This is the left of two doors that close the front of a machine's control cabinet. The datum is its upright pivot line, at the sill.

- The opening is 548 mm high. It runs from 12.5 mm outboard of the pivot to the cabinet's middle line, 593 mm inboard, where the other door begins.
- The front panel round the opening is 1.5 mm thick. Its face, with which the door is flush, lies 10.5 mm ahead of the pivot.
- A square leg stands 15.5 mm outboard of the pivot. The floor's edge is 26 mm behind the door's face.
- Pivots: a 5 mm pin at top and bottom, each with a 1 mm washer.
- A magnet of 40 N touches the door's back 543 mm inboard.
- A cord stay ends on an M4 stud at the top, 250 mm inboard, and stops the door at 92 degrees. An earth wire needs an M4 stud at the bottom, 70 mm inboard.
- A snap-in pull needs a 34 x 104 mm opening.
- 200 a year.

The magnet needs steel to hold, so the door is 1.5 mm DC01, laser-cut and bent into a tray 602 x 545 mm. Four flanges, 20 mm deep, stiffen it and stay clear of the floor's edge. The top and bottom ones also carry the 5.3 mm pivot holes and the two studs, so no separate hinges are needed.

The outline leaves 2 mm at the outer side, 1.5 mm to the middle line, 1 mm below for the washer and 2 mm above. As the door opens, its rounded front corner swings at 7.5 x √2 + 3 = 13.6 mm from the pivot, and passes the leg by 1.9 mm. The back edge of the front panel, √(12.5² + 9²) = 15.4 mm from the pivot, is passed by 1.8 mm.

The pull sits 524 mm from the pivot, almost as far out as the magnet. Opening the door therefore takes 40 x 543 / 524, about 41 N.

The model, in FreeCAD:

```python
"""Left door, lying on its face: x runs outboard from the pivot line, y up from the door's lower edge, 1 mm above the sill,
and z back from the door's face, so that the pivot line lies at z = 10.5."""

import FreeCAD as App
import Part
from FreeCAD import Vector

UP = Vector(0, 0, 1)
LEFT = Vector(-1, 0, 0)
RIGHT = Vector(1, 0, 0)
FRONT = Vector(0, -1, 0)
BACK = Vector(0, 1, 0)

STUD_D = 4  # self-clinching, with a flush head
SHEET = 1.5
BEND = 1.5
FOLD = SHEET + BEND
DOOR_WIDTH, DOOR_HIGH, DOOR_DEEP = 602, 545, 20
DOOR_Z, DOOR_GAP, DOOR_PIVOT, DOOR_PIN = 83, 1.5, 10.5, 5.3
STAY_ON_DOOR = 250
PULL_X, PULL_Z, PULL_WIDTH, PULL_HIGH, PULL_RIM = 69, 417, 42, 112, 4
PIVOT_X = DOOR_GAP + DOOR_WIDTH - DOOR_PIVOT
EARTH_DOOR = 70


def flange(start, end, out, length, spread=0):
    """A bend and its leg on the edge start-end of a sheet's outer face. spread widens the leg at each end."""
    along = (end - start).normalize()
    edge = Part.Face(Part.makePolygon([start, end, end + UP * SHEET, start + UP * SHEET, start]))
    bend = edge.revolve(start + UP * FOLD, out.cross(UP), 90)
    a = start + (out + UP) * FOLD - along * spread
    b = end + (out + UP) * FOLD + along * spread
    leg = Part.Face(Part.makePolygon([a, b, b + UP * length, a + UP * length, a]))
    return [bend, leg.extrude(out * -SHEET)]


def pan(xs, ys, depths):
    """A tray whose outer face lies on z = 0, with closed corners; depths of the flanges at -x, +x, -y and +y."""
    x0, x1 = xs[0] + FOLD, xs[1] - FOLD
    y0, y1 = ys[0] + FOLD, ys[1] - FOLD
    base = Part.makeBox(x1 - x0, y1 - y0, SHEET, Vector(x0, y0, 0))
    edges = [
        (Vector(x0, y0, 0), Vector(x0, y1, 0), LEFT),
        (Vector(x1, y0, 0), Vector(x1, y1, 0), RIGHT),
        (Vector(x0, y0, 0), Vector(x1, y0, 0), FRONT),
        (Vector(x0, y1, 0), Vector(x1, y1, 0), BACK),
    ]
    parts = []
    for (a, b, out), depth in zip(edges, depths):
        parts += flange(a, b, out, depth - FOLD, spread=BEND - 0.3)
    return base.multiFuse(parts).removeSplitter()


side = -1

inner = side * (DOOR_WIDTH - DOOR_PIVOT)
leaf = pan(sorted((-side * DOOR_PIVOT, inner)), (0, DOOR_HIGH), [DOOR_DEEP] * 4)

pin_holes = Part.makeCylinder(DOOR_PIN / 2, DOOR_HIGH, Vector(0, 0, DOOR_PIVOT), BACK)
earth_hole = Part.makeCylinder(STUD_D / 2, SHEET, Vector(side * EARTH_DOOR, 0, DOOR_PIVOT), BACK)
stay_hole = Part.makeCylinder(STUD_D / 2, SHEET, Vector(side * STAY_ON_DOOR, DOOR_HIGH, DOOR_PIVOT), FRONT)

width, high = PULL_WIDTH - 2 * PULL_RIM, PULL_HIGH - 2 * PULL_RIM
corner = Vector(side * (PIVOT_X - PULL_X) - width / 2, PULL_Z - DOOR_Z - high / 2, 0)
pull = Part.makeBox(width, high, SHEET, corner)
pull = pull.makeFillet(1, [e for e in pull.Edges if e.BoundBox.ZLength > SHEET / 2])

for tool in (pin_holes, earth_hole, stay_hole, pull):
    leaf = leaf.cut(tool)

result = leaf
Part.show(result)
```
